Please design the small rope wheel that turns a winch rope from vertical toward a hanging platform. It runs in a swivelling fork, and 16 are needed each year.

The rope is 1.5 mm steel, 7 × 19. Its centre line must rise exactly 19 mm from the wheel's axle, since that line is the fork's swivel axis. The fork's slot is 11 mm wide. A guard pin crosses the slot with its near side 21.7 mm from the axle's centre. The wheel turns on a ball bearing of 6 × 19 × 6 mm, centred in the slot and kept there by spacers on its inner ring.

Normal rope pull is under 50 N; a stalled winch gives 600 N, and up to 1,200 N on the axle when the rope turns back steeply downward. A slack rope must not slip down beside the wheel. Expect dust and constant small movements.

A pitch radius of 19 mm is given; it bends the rope at 38 / 1.5 = 25 times its diameter. The groove's floor is therefore at 18.25 mm. The groove is 2 mm wide at the rim and 2.75 deep, so the rope lies well below the rim. A square bottom would carry the rope on a single line, press it flat and wear both sooner. The bottom is therefore round, with a radius of 0.8 mm, just over half the rope's diameter. Its lowest point is at 18.25 mm, and its sides open to 2 mm at the rim.

Two gaps keep a slack rope in place. The 42 mm rim passes the guard pin with 0.7 mm to spare. The wheel is 10 mm wide, which leaves 0.5 mm on each side of the slot. Both are less than the rope.

I turn it from 6061-T6, with groove and bearing seat in one chucking so that they run true to each other. The seat is 18.99 mm for a press fit and ends at a 2 mm shoulder, which centres the 6 mm bearing in the width. The aluminium is left bare, so the groove must be checked for wear.

The model, in build123d:

```python
"""Exit sheave."""

from build123d import *

SHEAVE_D = 42
SHEAVE_W = 10
SHEAVE_PITCH_R = 19
ROPE_D = 1.5
GROOVE_R = 0.8  # round bottom of the rope groove, just over half the rope's diameter
SHEAVE_BOSS = 32
BEARINGS = {"626": (6, 19, 6, 10.2), "608": (8, 22, 7, 12.5), "6900": (10, 22, 6, 13.8), "6001": (12, 28, 8, 16.8)}  # bore, outside, width, inner ring
BEARING_SEAT = {size: outside - 0.01 for size, (_, outside, _, _) in BEARINGS.items()}  # pressed in
LEAD_IN = 0.5


def half_section(*points, bottom):
    """The half section (radius, height) of a turned piece, closed by an arc through the bottom of its groove."""
    with BuildSketch(Plane.XZ) as section:
        with BuildLine():
            Polyline(*points)
            ThreePointArc(points[-1], bottom, points[0])
        make_face()
    return section.sketch


d = SHEAVE_D
width = SHEAVE_W
pitch_r = SHEAVE_PITCH_R
rope = ROPE_D
bearing = "626"
boss = 0

od, b = BEARING_SEAT[bearing], BEARINGS[bearing][2]
r, z, floor, gap = d / 2, width / 2, pitch_r - rope / 2, rope / 2 + 0.25
hub = [(SHEAVE_BOSS / 2, z), (SHEAVE_BOSS / 2, z + boss)] if boss else []
with BuildPart() as wheel:
    revolve(half_section((floor + GROOVE_R, GROOVE_R), (r, gap), (r, z - LEAD_IN), (r - LEAD_IN, z),
                         *hub, (od / 2 + LEAD_IN, z + boss), (od / 2, z + boss - LEAD_IN), (od / 2, -b / 2), (od / 2 - 1.5, -b / 2),
                         (od / 2 - 1.5, -z), (r - LEAD_IN, -z), (r, LEAD_IN - z), (r, -gap), (floor + GROOVE_R, -GROOVE_R), bottom=(floor, 0)), Axis.Z)

result = wheel.part
```
